A walking robot's outer wall, which carries three leg shafts where they leave the body. Two are needed a year, and mass counts. Datum: middle of the plate's foot; x along it, heights from the floor.

- Shafts of 6 mm at x = 0 and ±85.5, height 18. Each has a flanged bearing (13 mm, 5 wide, flange 15 × 1.1), entered from the inner face and pushed outward in service, and outside it a 1 mm felt ring against sand.
- A landing leg loads a bearing with up to 112 N upward and 215 N lengthwise.
- Two spacers with 6 mm spigots, 2 mm long, meet the inner face at x = -30 and 60, height 19; M3 screws reach them from outside.
- M3 screws enter from below at x = 0 and ±85.5, and at both ends, x = ±103, at heights 13 and 28.
- The lid's skirt slides down outside, 6.2 mm from the inner face, and is screwed on with M3 at x = ±21 and ±65, height 28. The lid's seal rests on top at 34.5.
- Chains run close along the inner face.

Three bearings in line and threads in three edges ask for a milled plate. I take 6061-T6, 6 mm thick, which leaves 0.2 mm to the skirt.

All bearing and spacer seats are cut from the inner face in one set-up, so their spacing comes from the machine. A bearing seat is 12.99 mm wide and 4.1 deep, so the bearing stops on its flange. Behind it come an 11 mm recess for the felt and a 0.9 mm lip round the shaft. The two loads combine to at most 242 N, about 5 MPa on the seat.

Two pockets, 4.5 mm deep, take out about 21 g and leave a 1.5 mm skin, so the wall stays closed to sand. They stop short of the seats and the skirt's threads.

The spacers' screws are countersunk, because the skirt slides over them. A 1 mm chamfer on the outer top edge guides the skirt on.

CAD program (FreeCAD, mm):

```python
"""Side plate; x along it, y up from the shafts' height, 18 mm above the floor, and z outward from the inner face."""

import FreeCAD as App
import Part
from FreeCAD import Vector

AXLE_PITCH = 85.5  # a loop of 40 links has 0.45 mm to spare on it
AXLES_X = (-AXLE_PITCH, 0, AXLE_PITCH)
BODY_H = 38
SKIN = 1
FLOOR_Z = SKIN - BODY_H / 2
M3, M3_CLEAR, M3_CORE, M3_SINK = 3, 3.4, 2.5, 6.72
EDGE_THREAD, THREAD_RUNOUT = 6.5, 2
LEAD_IN = 0.3
PLATE_T = 6
PLATE_X = 103
PLATE_TOP = 16.5
LID_LEAD_IN = 1
POSTS_X, POST_Y = (-30, 60), 1  # the spacers, clear of the motor's sprocket on either side of the body
POST_SEAT_D, POST_SEAT_DEPTH = 6, 2.5
LID_SCREWS_X, LID_SCREW_Z = (-65, -21, 21, 65), 10
WALL_SCREWS_Z = (-5, 10)  # the driver passes over the turned-up edge of the body's floor
BAYS = ((-56.5, 39), (31.5, 43))  # middle and length of the pockets
POCKET_Y, POCKET_H, POCKET_DEPTH, POCKET_R = -4.5, 21, 4.5, 3.5
SEAT_D = 12.99
SEAT_DEPTH = 4.1
LIP_D = 6.6
FELT_T = 1
FELT_SEAT_D = 11
DOWN = Vector(0, 0, -1)


def tapped_hole(depth):
    """A blind M3 hole below z = 0: the thread, and the core hole past it."""
    thread = Part.makeCylinder(M3 / 2, depth, Vector(0, 0, 0), DOWN)
    core = Part.makeCylinder(M3_CORE / 2, THREAD_RUNOUT, Vector(0, 0, -depth), DOWN)
    return thread.fuse(core)


def countersunk_hole(radius, sink_radius, depth):
    """A hole below z = 0 with a 90 degree countersink."""
    sink = sink_radius - radius
    cone = Part.makeCone(sink_radius, radius, sink, Vector(0, 0, 0), DOWN)
    return cone.fuse(Part.makeCylinder(radius, depth - sink, Vector(0, 0, -sink), DOWN))


def edge_holes():
    """Mouth and outward direction of the tapped holes in the plate's edges."""
    ends = [(Vector(way * PLATE_X, y, PLATE_T / 2), Vector(way, 0, 0)) for way in (-1, 1) for y in WALL_SCREWS_Z]
    return ends + [(Vector(x, FLOOR_Z, PLATE_T / 2), Vector(0, -1, 0)) for x in AXLES_X]


POSTS = [(x, POST_Y) for x in POSTS_X]


def frame_plate(bay_face, far_face):
    """The plate before its bearing seats and pockets: the outline, the seats and screws of the posts, and the holes in the edges."""
    plate = Part.makeBox(2 * PLATE_X, PLATE_TOP - FLOOR_Z, PLATE_T, Vector(-PLATE_X, FLOOR_Z, 0))
    for x, y in POSTS:
        post = App.Placement(Vector(x, y, 0), App.Rotation())
        seat = countersunk_hole(POST_SEAT_D / 2, POST_SEAT_D / 2 + LEAD_IN, POST_SEAT_DEPTH)
        plate = plate.cut(seat.transformed((post * bay_face).toMatrix()))
        screw = countersunk_hole(M3_CLEAR / 2, M3_SINK / 2, PLATE_T)
        plate = plate.cut(screw.transformed((post * far_face).toMatrix()))
    for at, way in edge_holes():
        place = App.Placement(at, App.Rotation(Vector(0, 0, 1), way))
        plate = plate.cut(tapped_hole(EDGE_THREAD).transformed(place.toMatrix()))
    return plate.removeSplitter()


LOW_FACE = App.Placement(Vector(0, 0, 0), App.Rotation(Vector(1, 0, 0), 180))
HIGH_FACE = App.Placement(Vector(0, 0, PLATE_T), App.Rotation())

plate = frame_plate(LOW_FACE, HIGH_FACE)
lid_edge = [
    e for e in plate.Edges
    if e.CenterOfMass.y > PLATE_TOP - 0.01 and e.CenterOfMass.z > PLATE_T - 0.01
]
plate = plate.makeChamfer(LID_LEAD_IN, lid_edge)

for x in AXLES_X:
    seat = countersunk_hole(SEAT_D / 2, SEAT_D / 2 + LEAD_IN, SEAT_DEPTH)
    place = App.Placement(Vector(x, 0, 0), App.Rotation()) * LOW_FACE
    plate = plate.cut(seat.transformed(place.toMatrix()))
    plate = plate.cut(Part.makeCylinder(FELT_SEAT_D / 2, SEAT_DEPTH + FELT_T, Vector(x, 0, 0)))
    plate = plate.cut(Part.makeCylinder(LIP_D / 2, PLATE_T, Vector(x, 0, 0)))

for x, length in BAYS:
    corner = Vector(x - length / 2, POCKET_Y - POCKET_H / 2, 0)
    pocket = Part.makeBox(length, POCKET_H, POCKET_DEPTH, corner)
    uprights = [e for e in pocket.Edges if e.BoundBox.ZLength > POCKET_DEPTH / 2]
    plate = plate.cut(pocket.makeFillet(POCKET_R, uprights))

for x in LID_SCREWS_X:
    plate = plate.cut(Part.makeCylinder(M3 / 2, PLATE_T, Vector(x, LID_SCREW_Z, 0)))

result = plate.removeSplitter()
Part.show(result)
```
